A geared servo turns a robot's head, and two more turn its forearms. Each drives a hollow shaft that needs a bearing housing; six a year. Datum: the shaft's front face, z rearward.

- Two ball bearings, 17 x 30 x 7 mm, at z 13 to 20 and 25 to 32, with a loose spacer ring between.
- The shaft's 31 mm flange ends at z 10; behind it is a 19 mm shoulder.
- The servo's flange, 45.6 mm across and 5 thick, meets the housing at z 35. Its 29.96 mm spigot enters 3 mm and holds the rear bearing. Three 3.4 mm holes lie on a 38 mm circle.
- In the neck, a beam also meets the housing at z 11, with three such holes in line with the servo's.
- Tilting load: 26 N m at peak in the neck.

Both bearings must share one true bore, so the housing is turned from 6061-T6 and bored to 29.99 mm from the rear. The bore stops at z 13 against a 2 mm lip with a 27.6 mm opening. The outer rings, their spacer and the servo's spigot are then stacked between lip and flange, with no extra retaining ring in the housing.

The bearings' middles are 12 mm apart, so 26 N m presses each seat with 26 / 0.012 = 2.2 kN, about 10 MPa over 30 x 7 mm.

The body runs from z 11 to 35, which leaves 1 mm to the turning flange. At 46 mm outside, the wall is 8 mm, and the M3 threads on the 38 mm circle have 2.5 mm of metal on either side. They run right through, so servo and beam use the same three holes from opposite ends.

CAD program (FreeCAD, mm):

```python
"""Cartridge housing. z = 0 is the shaft's front face and z runs forward, so the brief's z 11 to 35 is -11 to -35 here."""

import math
import FreeCAD as App
import Part
from FreeCAD import Vector

GRIP = 0.01
PLAY = 0.04
LEAD_IN = 0.5
Z = Vector(0, 0, 1)


def polar(r, angle, z=0):
    return Vector(r * math.cos(math.radians(angle)), r * math.sin(math.radians(angle)), z)


def ring(d, count, z=0, start=0):
    """Points spaced evenly on a circle of diameter d about the z axis."""
    return [polar(d / 2, start + 360 * k / count, z) for k in range(count)]


def section(*points):
    """The half section of a round piece, from (radius, z) corners."""
    corners = [Vector(r, 0, z) for r, z in points]
    return Part.Face(Part.makePolygon(corners + corners[:1]))


BEARINGS = {"6800": (10, 19, 5, 12.9, 0, 0), "6903": (17, 30, 7, 21.2, 0, 0), "F6902": (15, 28, 7, 19.2, 30.5, 1.5), "F6801": (12, 21, 5, 14.9, 23, 1)}


def race_seat(name):
    return BEARINGS[name][1] - GRIP


CARTRIDGE_D = 46
CARTRIDGE_Z = -11
CARTRIDGE_END = -35
RACE_Z = -13
CARTRIDGE_CIRCLE = 38
TWIST_BEARING = "6903"


def make_cartridge_housing():
    r, race, end, c = (CARTRIDGE_D - PLAY) / 2, race_seat(TWIST_BEARING) / 2, CARTRIDGE_END, LEAD_IN
    profile = section((race - 1.2, CARTRIDGE_Z), (r - c, CARTRIDGE_Z), (r, CARTRIDGE_Z - c), (r, end + c), (r - c, end), (race + c, end), (race, end + c), (race, RACE_Z), (race - 1.2, RACE_Z))
    housing = profile.revolve(Vector(0, 0, 0), Z, 360)
    holes = [Part.makeCylinder(3 / 2, CARTRIDGE_Z - end, p, Z) for p in ring(CARTRIDGE_CIRCLE, 3, end, 30)]
    return housing.cut(holes)


result = make_cartridge_housing()
Part.show(result)
```
